- Anchors and guides one end of a steel rope that bends a robot's little finger. Two drums sit at the knuckle and two at the middle joint, all alike, so that both joints turn by the same angle.
- Rope: a loop, two strands of 0.6 mm side by side, their centres on a radius of 4.88 mm. Its end is a nipple, 1.44 mm across and 2.6 mm long, lying across the strands.
- Datum: drum axis, 0° at the nipple.
- Joint pin: 3 mm, through the centre.
- Key pins, 1.5 mm: at the knuckle, one at radius 2.7 mm, 150°; at the middle joint, two at radius 3.35 mm, 46° and 90°.
- Room: 3 mm along the pin.
- Pull: 141 N on the loop, always in one direction: from the nipple toward rising angles.
- The rope must be replaceable without tools on the drum.
- 1,200 a year.

Everything but the rope's anchor is round, so the drum is turned from free-cutting 303 stainless, slotted while still on its bar, and parted off last.

It is 2.9 mm wide in a 3 mm gap. The groove's floor lies at 4.58 mm radius, which puts the rope's centre at 4.88. A width of 1.5 mm takes both strands with 0.3 mm to spare. The rims are 11.2 mm across and stand 1 mm above the floor, higher than the rope is thick.

The nipple drops into a slot 1.6 mm wide that is open across the drum. The slot leans back by 25° from the rope's pull, so tension draws the nipple in and a slack rope lifts out.

Each drum has all three key holes, and so serves at either joint. At the knuckle a single key takes 141 N × 4.88 mm = 0.69 N m. That is 255 N at its radius, or 59 MPa on the hole over the full width.

CAD program (CadQuery, mm):

```python
"""Tendon drum."""

import math
import cadquery as cq

PITCH = 1.905
HUB_W = 2.9
DRUM_TEETH = 16
KEY_D = 1.5
KEY_R = 2.7
KEY_ANGLE = 150
LINK_KEY_R, LINK_KEY_ANGLES = 3.35, (86, 130)  # two of them, under the pad, tie each wheel of a finger's middle joint to its link
TENDON_D = 0.6
NIPPLE_R = 4.4
DRUM_D = 11.2
NIPPLE_SLOT = 1.6
NIPPLE_HOOK = 25
JOINT_PIN = 3
LITTLE_EYE = 40


def polar(r, angle):
    return r * math.cos(math.radians(angle)), r * math.sin(math.radians(angle))


def pitch_r(teeth):
    return PITCH / 2 / math.sin(math.pi / teeth)


def hub_keys():
    """The drum serves at a knuckle and at a middle joint, and has the key holes for both."""
    return [polar(KEY_R, KEY_ANGLE)] + [polar(LINK_KEY_R, angle - LITTLE_EYE) for angle in LINK_KEY_ANGLES]


DRUM_GROOVE = pitch_r(DRUM_TEETH) - TENDON_D / 2, 2 * TENDON_D + 0.3


def make_tendon_drum():
    """The tendon's nipple drops into a hooked slot, and the rope's pull keeps it there."""
    floor, groove = DRUM_GROOVE
    rope_groove = cq.Workplane("XY").circle(DRUM_D).circle(floor).extrude(groove / 2, both=True)
    nipple_slot = (
        cq.Workplane("XY")
        .center(3 / 2, 0)
        .slot2D(3 + NIPPLE_SLOT, NIPPLE_SLOT)
        .extrude(HUB_W, both=True)
        .rotate((0, 0, 0), (0, 0, 1), -NIPPLE_HOOK)
        .translate((NIPPLE_R, 0, 0))
    )
    pin_hole = cq.Workplane("XY").circle(JOINT_PIN / 2).extrude(HUB_W, both=True)
    key_holes = cq.Workplane("XY").pushPoints(hub_keys()).circle(KEY_D / 2).extrude(HUB_W, both=True)
    return (
        cq.Workplane("XY")
        .circle(DRUM_D / 2)
        .extrude(HUB_W / 2, both=True)
        .cut(rope_groove)
        .cut(nipple_slot)
        .cut(pin_hole)
        .cut(key_holes)
    )


result = make_tendon_drum()
```
